Design the dry box for a pool robot's motors, 30,000 a year. Datum: mid-box, on the plane where its feet stand; x along the box, z up, in mm.

- Chassis: four 9.3 sockets at (±90, ±12), with screws from below.
- Two gearmotors on the x axis at z 44, 36 across, faces at x ±121. Their brackets rest at z 18, with holes at (±108, ±24).
- Their 22 mm seal housings pass out through the ends; each has a 2 mm O-ring in a 1.45 deep groove, at x ±142.
- Cable socket: M16 x 1.5, 8 long, +x end, z 81, seated at x 143.
- Cover: flat underside at z 104, 4 mm holes at y ±45.5 every 50 from x -125 to 125, and at (±146.5, ±22). Its pump motor, 57 across, hangs down to z 28.

Room: 108 wide, 350 long. It must stay dry at 2.5 m, with 65 °C inside and 200 N pulling on the socket.

At 2.5 m the water presses with 25 kPa. Walls of 3.5 mm see about 0.5 x 0.0245 x 102² / 3.5² = 10 MPa, which PP with 30% glass carries at 65 °C. It doesn't mind chlorine either. The box is injection moulded, 277 x 75 mm, so the pump motor and both gearmotors fit in one row.

The flange has a groove 4 wide and 2.3 deep for a 3 mm O-ring, squeezed by 23%. All sixteen screw bosses stand outside it, so no screw hole leads inside. The pilots over the feet are blind for the same reason.

Each end has a nose with a 22.2 mm bore, which squeezes the housing's O-ring by 22%. Slides core these bores and a reamer brings them to size. The nose's mouth is flared to lead the ring in. A thick boss carries the M16 thread, which is drilled and tapped. Posts inside take the brackets.

The part in build123d (millimetres):

```python
"""Motor box. Its feet stand at z = 20 here, so every z is 20 more than in the brief."""

import math
from collections import namedtuple
from build123d import *

DRAFT = 1  # degrees
SEAT_DRAFT = 0.6  # in screw holes
SIDES = (1, -1)
Screw = namedtuple("Screw", "d length pilot clear boss head height")
MEDIUM = Screw(3.5, 13, 2.8, 4, 8, 6.6, 2.9)
DRIVE_Z = 64
CABLE_Z = 101
BOX_X, BOX_Y, BOX_R = 138.5, 37.5, 14
FOOT_Z = 20
BOX_Z0 = 22
BOX_Z1 = 124
BOX_WALL, BOX_DRAFT, FLANGE = 3.5, 0.7, 13.5
FOOT_TOP = 34
BOX_FEET = [(sx * 90, sy * 12) for sx in SIDES for sy in SIDES]
BOX_SCREWS = [(x, s * 45.5) for s in SIDES for x in range(-125, 126, 50)] + [(sx * 146.5, sy * 22) for sx in SIDES for sy in SIDES]
GROOVE_W = 4
GROOVE_DEPTH = 2.3
SOCKET_X, GLAND_THREAD = 143, 16  # M16 x 1.5, for the cable's socket
GEAR_PCD = 28
GEAR_PILOT = 16
BRACKET_Z = 38
BRACKET_SCREW = (108, 24)
NOSE_X = 145
Housing = namedtuple("Housing", "flange_d flange_t d length bore seal_d seal_w seal_z groove_z pcd hole_d")
DRIVE_HOUSING = Housing(34, 3, 22, 33.5, GEAR_PILOT, 18, 5, 23, 17.5, GEAR_PCD, 3.4)
HOUSING_PLAY = 0.2
WAYS = {"x": lambda u, v, w: Vector(w, u, v), "y": lambda u, v, w: Vector(u, w, v), "z": lambda u, v, w: Vector(u, v, w)}
Z = Vector(0, 0, 1)


def lean(length, draft=DRAFT):
    return abs(length) * math.tan(math.radians(draft))


def rect(u0, u1, v0, v1, r=0):
    return [(u0, v0, r), (u1, v0, r), (u1, v1, r), (u0, v1, r)]


def centred(u, v, r=0):
    return rect(-u, u, -v, v, r)


def set_in(corners, inset):
    """The corners of an outline moved inward, each as (point, radius, way in, way out, turn)."""
    points = [Vector(c[0], c[1]) for c in corners]
    sense = math.copysign(1, sum(a.cross(b).Z for a, b in zip(points, points[1:] + points[:1])))
    out = []
    for k, corner in enumerate(corners):
        into, away = (points[k] - points[k - 1]).normalized(), (points[(k + 1) % len(points)] - points[k]).normalized()
        turn = math.atan2(into.cross(away).Z, into.dot(away))
        radius = max(corner[2] - inset * math.copysign(1, turn * sense), 0.3) if len(corner) > 2 and corner[2] else 0
        out.append((points[k] + Z.cross(into + away) * (sense * inset / (1 + into.dot(away))), radius, into, away, turn))
    return out


def outline(axis, corners, level, inset=0):
    """A closed wire of lines and arcs, square to the axis."""
    def place(p):
        return WAYS[axis](p.X, p.Y, level)

    runs = []
    for point, radius, into, away, turn in set_in(corners, inset):
        leg = radius * math.tan(abs(turn) / 2)
        crest = point + (away - into).normalized() * (radius / math.cos(turn / 2) - radius) if radius else None
        runs.append((place(point - into * leg), place(crest) if radius else None, place(point + away * leg)))
    edges = []
    for (start, crest, end), after in zip(runs, runs[1:] + runs[:1]):
        if crest is not None:
            edges.append(Edge.make_three_point_arc(start, crest, end))
        edges.append(Edge.make_line(end, after[0]))
    return Wire(edges)


def prism(axis, corners, start, end, draft=0, inset=0, edge=0):
    """An outline extruded along the axis; it narrows by the draft toward its end, whose edge may be rounded."""
    first = outline(axis, corners, start, inset)
    if draft:
        solid = Solid.make_loft([first, outline(axis, corners, end, inset + lean(end - start, draft))], ruled=True)
    else:
        solid = Solid.extrude(Face(first), WAYS[axis](0, 0, end - start))
    if edge:
        solid = solid.fillet(edge, solid.faces().sort_by(Axis((0, 0, 0), WAYS[axis](0, 0, end - start)))[-1].edges())
    return solid


def peg(axis, at, d, start, end, draft=0):
    """A round boss or hole along the axis, d across at its start."""
    plane, length = Plane(WAYS[axis](*at, start), z_dir=WAYS[axis](0, 0, end - start)), abs(end - start)
    return Solid.make_cone(d / 2, d / 2 - lean(length, draft), length, plane) if draft else Solid.make_cylinder(d / 2, length, plane)


def pilot(axis, at, screw, mouth, end):
    """A cored hole for a thread-forming screw; it has its nominal size half way down."""
    return peg(axis, at, screw.pilot + lean(end - mouth, SEAT_DRAFT), mouth, end, SEAT_DRAFT)


def across(*solids):
    return [*solids, *(s.mirror(Plane.YZ) for s in solids)]


def four(x, y):
    return [(sx * x, sy * y) for sx in SIDES for sy in SIDES]


def cut(*solids):
    add(list(solids), mode=Mode.SUBTRACT)


def join(*solids):
    add(list(solids))


BOX = centred(BOX_X, BOX_Y, BOX_R)


def box_room(wall):
    return prism("z", BOX, BOX_Z1, BOX_Z0 + wall, BOX_DRAFT, wall, 5 - wall)


NOSE_BORE, NOSE_D = DRIVE_HOUSING.d + HOUSING_PLAY, DRIVE_HOUSING.d + 7.5


def shaft_bore(seat=NOSE_BORE):
    """The reamed bore for a drive housing, with a lead-in for its O-ring."""
    return peg("x", (0, DRIVE_Z), seat, BOX_X - 5, NOSE_X) + peg("x", (0, DRIVE_Z), NOSE_BORE + 1.2, NOSE_X, NOSE_X - 2.5, 25)


def socket_hole(d):
    return peg("x", (0, CABLE_Z), d, BOX_X - 5, SOCKET_X)


def flange_tie(x, y, under):
    """The web from a screw boss to the box's wall."""
    plan = rect(x - 1.2, x + 1.2, *sorted((y, y * 0.8))) if abs(y) > BOX_Y else rect(*sorted((x, x * 0.935)), y - 1.2, y + 1.2)
    return prism("z", plan, under + 1, under - 7, DRAFT)


seat = NOSE_BORE
thread = GLAND_THREAD

floor, under, boss = BOX_Z0 + BOX_WALL, BOX_Z1 - 4.4, MEDIUM.boss + 0.5
groove = [prism("z", BOX, BOX_Z1, BOX_Z1 - GROOVE_DEPTH, 0, -1 + s * GROOVE_W / 2) for s in SIDES]
with BuildPart() as box:
    join(box_room(0), prism("z", BOX, BOX_Z1, under, DRAFT, -FLANGE))
    join(*(peg("z", at, boss, under + 1, under - 8, DRAFT) for at in BOX_SCREWS), *(flange_tie(*at, under) for at in BOX_SCREWS))
    # noses for the two shafts, a boss for the cable's socket, and feet
    join(*across(peg("x", (0, DRIVE_Z), NOSE_D, BOX_X - 3, NOSE_X, DRAFT)))
    join(peg("x", (0, CABLE_Z), 24.5, BOX_X - 3, SOCKET_X, DRAFT))
    join(*(peg("z", at, 9, BOX_Z0, FOOT_Z, 5) for at in BOX_FEET))
    cut(box_room(BOX_WALL), *across(shaft_bore(seat)), socket_hole(thread))
    cut(groove[1] - groove[0])  # for the O-ring
    # blind bosses over the feet, and posts for the brackets
    join(*(peg("z", at, boss, floor - 1, FOOT_TOP, DRAFT) for at in BOX_FEET))
    join(*(peg("z", at, boss, floor - 1, BRACKET_Z, DRAFT) for at in four(*BRACKET_SCREW)))
    cut(*(pilot("z", at, MEDIUM, BOX_Z1, under - 8) for at in BOX_SCREWS))
    cut(*(pilot("z", at, MEDIUM, FOOT_Z, FOOT_Z + 11) for at in BOX_FEET))
    cut(*(pilot("z", at, MEDIUM, BRACKET_Z, floor) for at in four(*BRACKET_SCREW)))

result = box.part
```
